A square bellows closes the gap between an AGV's body and its lifting deck, against fingers and cardboard dust. This is one of its four equal sides. 1,200 a year. Sizes are from the robot's centre line and the body's top face.
- The deck's underside stands 98 above the body, and comes down to 38 many times a shift.
- Each side joins its neighbours at the corners, at 45 degrees.
- Bottom: a steel frame lies on this piece, its inner edge at 164; two M4 screws at 174, 90 either side of the middle.
- Top: a frame lies under it, its inner edge at 181; two M4 screws at 188, also 90 either side.
- The upper screws and their driver come from below, through 10 mm holes in the bottom frame.
- The deck's sides, 210 from the centre, should about cover it.

The wall must fold to little more than a third of its height without a mould for a whole bellows. A pleated strip does that: TPU, 0.8 thick, extruded as a profile, mitred at both ends and welded to its neighbours.

Eight folds are drawn between sharp corners at 196.5 and 211.5; rounded, they reach from 198.1 to 209.9. Raised, each of the 16 flanks climbs 6 mm; lowered, a little over 2. As the folds close, the crests move out by about 0.5 and the roots move in by as much. This stretches the wall by a quarter of a percent, but the corner seam across each flank grows from 17.3 to 17.9 mm, nearly 4%, and TPU bears that.

Flat flaps continue inward at both ends, to 164 below and 181 above, so the frames clamp the same strip and need no extra seal. They have 4.5 holes for the M4 screws. The lower flap also has two 10 mm holes, in line with the upper screws, for the driver. Holes are pierced in a jig, with the strip held between combs so that it can't stretch.

The model, in build123d:

```python
"""Bellows wall. Closed up, each crest moves out by 0.5 and each root in by as much, which stretches the wall by a quarter of a percent and its corner seams by nearly 4%."""

from build123d import *

SHELL_TOP = 408
DECK_TOP = 520
DECK_T = 10
MAT_T = 4
BELLOWS_OUT, BELLOWS_IN, BELLOWS_FOLDS, PLEAT_T = 211.5, 196.5, 8, 0.8
CUFF_LOW = 164
CUFF_HIGH = 181
CUFF_LOW_SCREW, CUFF_HIGH_SCREW, CUFF_SCREW_PITCH, CUFF_ACCESS = 174, 188, 180, 10
CLEAR = {3: 3.4, 4: 4.5, 5: 5.5, 6: 6.6, 8: 9, 10: 11}
SIDES = ENDS = (-1, 1)
DECK_Z = DECK_TOP - MAT_T - DECK_T


def holes(points, d):
    """Through holes along z."""
    with Locations(*points):
        Hole(d / 2)


def holes_at(places, d, reach=8):
    """Holes through one wall, along the z of each place."""
    with Locations(*places):
        Cylinder(d / 2, 2 * reach, mode=Mode.SUBTRACT)


def strip(points, thickness, radius, plane):
    """The section of a bent sheet, from the corners of its middle line and its inside radius."""
    points = [Vector(p) for p in points]
    ways = [(b - a).normalized() for a, b in zip(points, points[1:])]
    pairs = list(zip([ways[0], *ways], [*ways, ways[-1]]))
    across = [Vector(-(a + b).Y, (a + b).X) * (thickness / 2 / (1 + a.dot(b))) for a, b in pairs]
    with BuildSketch(plane) as section:
        with BuildLine():
            Polyline(*[p + n for p, n in zip(points, across)], *[p - n for p, n in zip(points, across)][::-1], close=True)
        make_face()
        for side, r in ((1, radius), (-1, radius + thickness)):
            bends = [p + n * (side if a.cross(b).Z > 0 else -side) for p, n, (a, b) in zip(points, across, pairs) if abs(a.cross(b).Z) > 1e-6]
            fillet([section.vertices().sort_by_distance(b)[0] for b in bends], r)
    return section.sketch


def trim_to(points, mode=Mode.INTERSECT):
    """Keeps, or takes away, what stands over a polygon in plan."""
    with BuildSketch() as area:
        with BuildLine():
            Polyline(*points, close=True)
        make_face()
    extrude(area.sketch, DECK_TOP, both=True, mode=mode)


def bellows_line():
    """Middle line of a pleated wall: (distance from the robot's centre, height)."""
    low, high = PLEAT_T / 2, DECK_Z - SHELL_TOP - PLEAT_T / 2
    folds = [(BELLOWS_OUT if k % 2 else BELLOWS_IN, low + (high - low) * k / (2 * BELLOWS_FOLDS)) for k in range(2 * BELLOWS_FOLDS + 1)]
    return [(CUFF_LOW, low), *folds, (CUFF_HIGH, high)]


far = 2 * BELLOWS_OUT
with BuildPart() as part:
    extrude(strip(bellows_line(), PLEAT_T, PLEAT_T, Plane.YZ), BELLOWS_OUT, both=True)
    trim_to([(0, 0), (far, far), (-far, far)])  # mitres
    holes([(e * CUFF_SCREW_PITCH / 2, CUFF_LOW_SCREW) for e in ENDS], CLEAR[4])
    holes_at([Pos(e * CUFF_SCREW_PITCH / 2, CUFF_HIGH_SCREW, 0) for e in ENDS], CUFF_ACCESS, 2)
    holes_at([Pos(e * CUFF_SCREW_PITCH / 2, CUFF_HIGH_SCREW, DECK_Z - SHELL_TOP) for e in ENDS], CLEAR[4], 2)

result = part.part
```
